Hinged fingers for a toy robot's hand, opened and closed by a child.
- Datum: the hinge axis, crosswise on the hand's middle.
- The hand offers two seats 3.2 mm wide, open to the front and closed at 9.6 mm each side. Once the pin lies in them, the hand's cover plate shuts them 1.6 mm ahead of the axis. Between them lies a slot from 5.64 mm on one side to 6.28 mm on the other.
- A rubber ring, 3 mm bore and 1 mm cord, sits on the hinge at the wider side. It must be squeezed enough to hold the fingers in any position.
- The hand's lower edge is 4.3 mm below the axis. The fingers hook backward beneath it when closed, and open by 58°.
- Worst load: 67 N pulled downward on the fingers.
- The same piece goes in both hands: 200,000 a year, black.

One moulding replaces a row of loose fingers and a steel pin: four fingers on a common bar, with a tongue that rises to the hinge and the pin moulded on. ABS is stiff enough, and a mould parted through the pin's axis forms it all without slides.

The tongue is 11.2 mm wide. In the hand's slot that leaves 0.72 mm for the 1 mm ring, which is squeezed by 0.28 mm. A 5.4 mm cheek at each end of the tongue gives the ring a full face to rub on, whichever hand the piece is in.

The pin is 3 mm thick and 18.6 mm long. Under 67 N each end carries 33.5 N about 2.2 mm from the cheek. That is 74 N mm over 2.65 mm³, or 28 MPa, which is within what ABS takes.

The fingers are 4.4 mm wide at 5.6 mm pitch. They reach 13.5 mm behind the hinge and 5.5 mm ahead of it.

The part in build123d (millimetres):

```python
"""Fingers. The hinge axis runs along x at y = -3.5, z = -112.5; -y is the front and z is up. They are drawn 10 degrees short of closed."""

import math
from functools import cache
from build123d import *

DRAFT = 1.5
FINE = 1.0  # draft on ribs, bosses and in bores
SEAM = 0.3  # the chamfer on each rim that makes a seam show
FREE = 99  # marks a corner that is rounded right up to its neighbours
KNUCKLE_AT, FINGER_PIN, TONGUE = (-3.5, -112.5), 3, 5.6
FINGER_CHEEK = 5.4
FINGERS = (-9, 10, -123.2, -117.5)
FINGER_W = 4.4
FINGER_PITCH = 5.6
X = Vector(1, 0, 0)
Z = Vector(0, 0, 1)


def slope(degrees):
    return math.tan(math.radians(degrees))


def eased(points, rounds, closed):
    """A polyline with its corners rounded over the given lengths: the control points of each straight and each curve."""
    legs, spans = [], []
    for i in range(len(points) - (not closed)):
        a, b, ra, rb = points[i], points[(i + 1) % len(points)], rounds[i], rounds[(i + 1) % len(points)]
        fa, fb = (min(r / (b - a).length, 0.4) for r in (ra, rb))
        fa = fa if ra != FREE else 0.5 if rb == FREE else 1 - fb
        fb = fb if rb != FREE else 1 - fa
        legs.append((a + (b - a) * fa, b + (a - b) * fb, FREE not in (ra, rb)))
    for i, (start, end, straight) in enumerate(legs):
        spans += [[legs[i - 1][1], points[i], start]] * bool(rounds[i]) + [[start, end]] * straight
    return spans


def facing(points, inside):
    """The normal of a flat outline, turned toward a point."""
    normal = sum((a.cross(b) for a, b in zip(points, [*points[1:], points[0]])), Vector()).normalized()
    return normal * math.copysign(1, normal.dot(inside - points[0]))


def moved_in(rows, closed, depth, ends, rim):
    """Sections moved inward: their flanks by depth, their flat ends by ends, their rim on the parting by rim."""
    count, centre = len(rows[0]), sum((p for row in rows for p in row), Vector()) / (len(rows) * len(rows[0]))
    parting = facing(rows[0] if closed else [row[0] for row in rows] + [row[-1] for row in rows[::-1]], centre)
    caps = {i: facing(rows[i], centre) for i in (0, len(rows) - 1)}
    normals = {(i, j): [((rows[i + a][j] - p).cross(row[(j + b) % count] - p) * a * b).normalized() for a in (-1, 1) for b in (-1, 1)
                        if 0 <= i + a < len(rows) and (closed or 0 <= j + b < count)] for i, row in enumerate(rows) for j, p in enumerate(row)}
    way = math.copysign(1, sum(n.dot(centre - rows[i][j]) for (i, j), some in normals.items() for n in some))

    def shifted(i, j):
        on_rim = i == 0 if closed else j in (0, count - 1)
        flats = [(parting, rim)] * on_rim + ([(caps[i], ends)] if i in caps and not (closed and on_rim) else [])
        move = Vector()
        for step in range(18):
            if step < 10:
                move += sum((n * (way * depth - n.dot(move)) for n in normals[i, j]), Vector()) * (1.5 / len(normals[i, j]))
            for normal, far in flats:
                move += normal * (far - normal.dot(move))
        return rows[i][j] + move

    return [[shifted(i, j) for j in range(count)] for i in range(len(rows))], parting, centre


def lofted(rows, across, along, wall=0.0, edge=1.0, closed=False, seam=True):
    """A half body lofted through sections, with its creases rounded by across (within a section) and along (between sections).
    The sections are arches that stand on the parting, or closed rings of which the first lies in it. Flat ends get the edge radius.
    With wall it is the room inside, which runs on past the parting."""
    rows = [[Vector(p) for p in row] for row in rows]
    across, along = list(across) if closed else [0, *across, 0], [0, *along, 0]
    if wall:
        rows, edge = moved_in(rows, closed, wall, wall, -0.8)[0], min(edge, 0.6)
    inner, parting, centre = moved_in(rows, closed, 2.5 * edge, 0, 0)
    rows, along = [*rows, inner[-1]], [*along[:-1], edge, 0]
    if not closed:
        rows, along = [inner[0], *rows], [0, edge, *along[1:]]
    if seam and not wall:
        lifted = lambda p, q: p + (q - p) * (0.8 * SEAM / parting.dot(q - p))
        drawn_in = lambda p, q: p + (q - p - parting * parting.dot(q - p)).normalized() * SEAM
        if closed:
            rows, along = [[drawn_in(p, centre) for p in rows[0]], [lifted(p, q) for p, q in zip(*rows[:2])], *rows[1:]], [0, *along]
        else:
            rows, across = [[drawn_in(r[0], r[-1]), lifted(r[0], r[1]), *r[1:-1], lifted(r[-1], r[-2]), drawn_in(r[-1], r[0])] for r in rows], [0, *across, 0]
    strips = [[eased(column, along, False)[not closed:-1] for column in zip(*spans)] for spans in zip(*(eased(row, across, closed) for row in rows))]
    faces = [Face.make_bezier_surface([list(line) for line in patch]) for strip in strips for patch in zip(*strip)]
    curve = lambda points: Edge.make_bezier(*points) if len(points) > 2 else Edge.make_line(*points)
    borders = [[[line[k][k] for line in strip] for strip in strips] for k in (0, -1)]
    chords = [] if closed else [[border[0][0], border[-1][-1]] for border in borders]
    flats = borders if closed else [borders[0] + chords[:1], borders[1] + chords[1:], strips[0][0] + strips[-1][-1] + chords]
    return Solid(Shell(faces + [Face(Wire([curve(span) for span in flat])) for flat in flats]))


def set_back(outline, far):
    """An outline with each side moved inward."""
    corners = [Vector(a, b) for a, b, *_ in outline]
    turn = math.copysign(1, sum(p.cross(q).Z for p, q in zip(corners, corners[1:] + corners[:1])))
    sides = [Z.cross(q - p).normalized() * turn for p, q in zip(corners, corners[1:] + corners[:1])]
    return [tuple(p + (m + n) * (far / (1 + m.dot(n))))[:2] for p, m, n in zip(corners, sides[-1:] + sides, sides)]


def pad(outline, axis, levels, wall=0.0, edge=1.0, along=(), seam=True, draft=DRAFT):
    """A drafted pad along "x" or "y" on an outline of (a, b, rounding). levels: its base, then (height, set-back) of each further ring;
    a height is a number or a function of a and b."""
    high = lambda level, p: level(*p[:2]) if callable(level) else level
    rings = []
    for level, back in [(levels[0], 0), *levels[1:]]:
        lean = slope(draft) * max(abs(high(level, p) - high(levels[0], p)) for p in outline)
        rings.append([(high(level, p), *p) if axis == "x" else (p[0], high(level, p), p[1]) for p in set_back(outline, back + lean)])
    return lofted(rings, [r for *_, r in outline], along, wall, edge, True, seam)


def front_plane(y):
    """For sketches in x and z."""
    return Plane.XZ.offset(-y)


def outline_face(outline, radius=0.0):
    with BuildSketch() as sketch:
        Polygon(*outline, align=None)
        if radius:
            fillet(sketch.vertices(), radius)
    return sketch.face()


def prism(outline, plane, amount, draft=FINE, radius=0.0):
    """An outline drawn on a plane and extruded, narrowing by its draft; a negative draft widens it."""
    if isinstance(outline, Face):
        face = plane * outline
        face = face if face.normal_at().dot(plane.z_dir) * amount > 0 else -face
        return Solid.extrude_taper(face, plane.z_dir * amount, draft) if draft else Solid.extrude(face, plane.z_dir * amount)
    lean = abs(amount) * slope(draft)
    if not draft:
        return Solid.extrude(plane * outline_face(outline, radius), plane.z_dir * amount)
    if radius:
        ends = [(plane, outline, radius), (plane.offset(amount), set_back(outline, lean), max(radius - lean, 0.1))]
        return Solid.make_loft([(at * outline_face(*shape)).outer_wire() for at, *shape in ends], True)
    near, far = [[at.from_local_coords(tuple(p)) for p in points] for at, points in ((plane, outline), (plane.offset(amount), set_back(outline, lean)))]
    flanks = [[near[i - 1], near[i], far[i], far[i - 1]] for i in range(len(near))]
    return Solid(Shell([Face(Wire.make_polygon(points)) for points in (near, far, *flanks)]))


def oblong(a0, a1, b0, b1):
    return [(a0, b0), (a1, b0), (a1, b1), (a0, b1)]


def around(a, b, width, height):
    return oblong(a - width / 2, a + width / 2, b - height / 2, b + height / 2)


def rod(at, way, d, length, draft=0.0):
    """A round post or hole from a point along a direction; it widens by its draft."""
    place = Plane(origin=at, z_dir=way)
    return Solid.make_cone(d / 2, d / 2 + length * slope(draft), length, place) if draft else Solid.make_cylinder(d / 2, length, place)


@cache
def make_fingers():
    """Four fingers on one knuckle bar and tongue."""
    (y, z), (front, tip, low, high) = KNUCKLE_AT, FINGERS
    with BuildPart() as fingers:
        for side, end, bar in ((-1, front, 3.8), (1, tip, 3)):
            for k in (-1.5, -0.5, 0.5, 1.5):
                add(pad([(*p, 1.2) for p in around(k * FINGER_PITCH, (low + high) / 2, FINGER_W, high - low)], "y", [y, (end - side * 2.4, 0), (end, 1)], edge=0.25, along=[1.4], seam=False, draft=0.8))
            add(prism(oblong(-9, 9, high - 2.6, high - 0.2), front_plane(y), -side * bar))
            add(prism(oblong(-TONGUE, TONGUE, high - 1, z + 1.7), front_plane(y), -side * 1.7, 0))
        add(rod((-9.3, y, z), X, FINGER_PIN, 18.6))
        add([rod((side * TONGUE, y, z), -X * side, FINGER_CHEEK, 1.2) for side in (1, -1)])  # the friction ring bears on one of these cheeks
    return fingers.part


result = make_fingers()
```
